- Upper bearing of a prosthetic hand's finger shaft. It turns with the fingers through 33°.
- Datum: upper face of the finger crank, on which it stands.
- Top frame plate: steel, from 5.46 to 7.36 mm up, with a 9 mm hole.
- The index finger's flat core rests on this part at 7.56 mm.
- Through it runs a hexagonal spindle, 6.9 mm across corners. A screw clamps crank, this part and finger core together.
- The fingers must not rise or sink by more than a few tenths of a millimetre.
- Radial load: up to 200 N from the closing spring, briefly more when the hand snaps shut.
- Damp, with little lubrication. Yearly need: 60.

The frame plate is steel and will rarely be oiled, so the moving half is phosphor bronze. The plate's hole can then stay a plain one with no bush of its own. Journal and bore are turned in one chucking, which keeps them concentric.

The journal is 8.94 mm in the 9 mm hole. Over the plate's 1.9 mm, 200 N gives 200 / (8.94 x 1.9) = 12 MPa. A 7 mm bore slides over the spindle's corners and leaves a wall of about 1 mm.

Below the plate the part widens to 10.5 mm. That shoulder ends at 5.36 mm, 0.1 mm under the plate, and stops the fingers rising. The full length of 7.56 mm holds the finger core 0.2 mm above the plate. The clamping screw therefore tightens the stack without gripping the frame.

CAD program (CadQuery, mm):

```python
"""Finger journal."""

import cadquery as cq

LEAD_IN = 0.3
RUN = 0.06
SLIP = 0.1
FRAME_T = 1.9
TOP_Z = 14
CORE_T = 3.04
CRANK_Z = 5.5
INDEX_Z = TOP_Z + FRAME_T + 0.2
JOURNAL_D = 9
SPINDLE_D = 7
SPACER_D = 10.5

foot = CRANK_Z + CORE_T
journal = (
    cq.Workplane("XY")
    .circle(SPACER_D / 2)
    .extrude(TOP_Z - SLIP - foot)
    .faces(">Z")
    .workplane()
    .circle((JOURNAL_D - RUN) / 2)
    .extrude(INDEX_Z - (TOP_Z - SLIP))
    .faces(">Z")
    .edges()
    .chamfer(LEAD_IN)
    .faces(">Z")
    .workplane()
    .hole(SPINDLE_D)
    .faces("<Z")
    .edges(cq.selectors.RadiusNthSelector(0))
    .chamfer(LEAD_IN)
)

result = journal
```
